Where a drone's level equipment deck meets the upright bulkhead of its nose, two small ties must stop the sheets, each 2 mm thick, from working against each other in flight. Take the line where the deck's underside meets the bulkhead's rear face: each sheet has a 4.5 mm clearance hole 12 mm from it, one behind and one below, and the screws can only be reached from above the deck and from in front of the bulkhead. Loads are a few tens of newtons with steady vibration, and 400 are used yearly.

Once the deck is on, no spanner reaches behind this corner, so the tie has to bring its own threads. Each leg has a 5.4 mm hole, the size for a pressed-in M4 clinch nut, and both screws then go in from the open sides.

The shape is a 30 mm length of 20 x 20 x 2 mm angle. Its holes lie 12 mm from the corner, in line with those in the sheets, which leaves 5.3 mm of metal to the leg's edge. The length is more than the joint's small load needs; it gives each nut metal all round and stops the tie from twisting when its screws are tightened.

Sawn 6061 angle is the cheapest way to a true right angle. It is drilled in a jig and anodised before the nuts go in.

The model, in CadQuery:

```python
"""Deck cleat, drawn upside down: the x axis is the line where deck and bulkhead meet, +y points to the rear and +z down."""

import cadquery as cq

angle_w, angle_t, angle_hole = 20, 2, 12  # leg width, thickness, holes from the corner
cleat_l = 30

bar = (
    cq.Workplane("YZ")
    .polyline([(0, 0), (angle_w, 0), (angle_w, angle_t), (angle_t, angle_t), (angle_t, angle_w), (0, angle_w)])
    .close()
    .extrude(cleat_l / 2, both=True)
)
bar = bar.cut(cq.Workplane("XY").center(0, angle_hole).circle(5.4 / 2).extrude(angle_t))
bar = bar.cut(cq.Workplane("XZ").center(0, angle_hole).circle(5.4 / 2).extrude(-angle_t))

result = bar
```
